- Fastens a plastic stem guide to the metal end cap of a vacuum interrupter. The guide is fitted last, after all furnace work, and never removed.
- Datum: the cap's flat outer face, with a central opening of 30.9 mm. The part is brazed here.
- Guide flange: 45.2 mm across, from 1 to 7 mm above the datum, upper edge rounded to 2.7 mm, lower edge to 1 mm. A raised disc on it, 39.1 mm across, ends at 8 mm.
- Twelve radial lugs under the flange are 2.5 mm wide at the root, 0.8 high, slightly tapered, and reach 20.5 mm from the axis.
- The guide's 30.5 mm tail passes through.
- Loads from the guide: 30 N m of twist without play, and a 400 N pull away from the cap.
- Made 50,000 times a year, in indoor air.

The guide would melt in a furnace, so the steel is brazed first and then closed over the plastic cold. That asks for a ductile sheet cup, here 1 mm 304L, 47.5 mm across.

The wall stands straight while the guide is pressed in. Its rim is then rolled inward through 90 degrees at 4 mm outside radius, following the flange's rounded edge. The finished height is 8 mm, level with the raised disc. The mouth closes to 39.5 mm, well inside the 45.2 mm flange, so the pull bears on a full ring of steel.

Twist goes through twelve notches in the floor, open to a 30.9 mm centre hole. They are 2.44 mm wide, 0.06 less than the lugs' roots, so the tapered lugs wedge without play. At 30 N m each takes about 139 N, some 34 MPa on the plastic.

The hole matches the cap's opening, so one mandrel centres both for brazing. The foot has a 2 mm radius.

CAD program (build123d, mm):

```python
"""Retainer."""

from build123d import *

BRAZE_GAP = 0.1
CAP_T = 1
RETAINER_D, RETAINER_H, RETAINER_R, RETAINER_FOOT = 47.5, 8, 4, 2
BELLOWS_BORE = 33
CUFF_SEAT = BELLOWS_BORE - BRAZE_GAP
HOLLOW_D = 41
LUGS = 12
LUG_W = 2.5
LUG_TIGHT = 0.06
NOTCH_W, NOTCH_REACH = LUG_W - LUG_TIGHT, HOLLOW_D / 2
UP = (Align.CENTER, Align.CENTER, Align.MIN)
OUTWARD = (Align.MIN, Align.CENTER)


def rings(part, d, z):
    """The round edges of that diameter at that height."""
    circles = part.edges().filter_by(GeomType.CIRCLE)
    return [e for e in circles if abs(e.radius - d / 2) < 0.01 and abs(e.arc_center.Z - z) < 0.01]


def drawn_cup(d, h, r, t):
    """A sheet cup before it is pierced: floor on z = 0, mouth upward."""
    with BuildPart() as cup:
        Cylinder(d / 2, h, align=UP)
        with Locations((0, 0, t)):
            Cylinder(d / 2 - t, h, align=UP, mode=Mode.SUBTRACT)
        fillet(rings(cup, d - 2 * t, t), r - t)
        fillet(rings(cup, d, 0), r)
    return cup.part


def round_sheet(middle, t):
    """Sheet of thickness t about that middle line of its half section."""
    with BuildPart() as sheet:
        with BuildSketch(Plane.XZ):
            trace(middle, t)
        revolve(axis=Axis.Z)
    return sheet.part


def rolled_rim(d, z, t, r, angle, lip=0):
    """The rim on a wall that ends at height z: rolled inward, or outward by a negative angle, then straight for lip."""
    with BuildLine() as middle:
        arc = JernArc(((d - t) / 2, z), (0, 1), r - t / 2, angle)
        if lip:
            Line(arc @ 1, arc @ 1 + arc % 1 * lip)
    return round_sheet(middle.line, t)


wall = RETAINER_H - RETAINER_R
with BuildPart() as retainer:
    add(drawn_cup(RETAINER_D, wall, RETAINER_FOOT, CAP_T))
    add(rolled_rim(RETAINER_D, wall, CAP_T, RETAINER_R, 90))  # closed tight over the guide's flange
    with BuildSketch():
        Circle(CUFF_SEAT / 2 - CAP_T)  # one mandrel centres this hole and the cap's neck
        with PolarLocations(0, LUGS):  # notches for the guide's lugs
            Rectangle(NOTCH_REACH, NOTCH_W, align=OUTWARD)
    extrude(amount=CAP_T, mode=Mode.SUBTRACT)

result = retainer.part
```
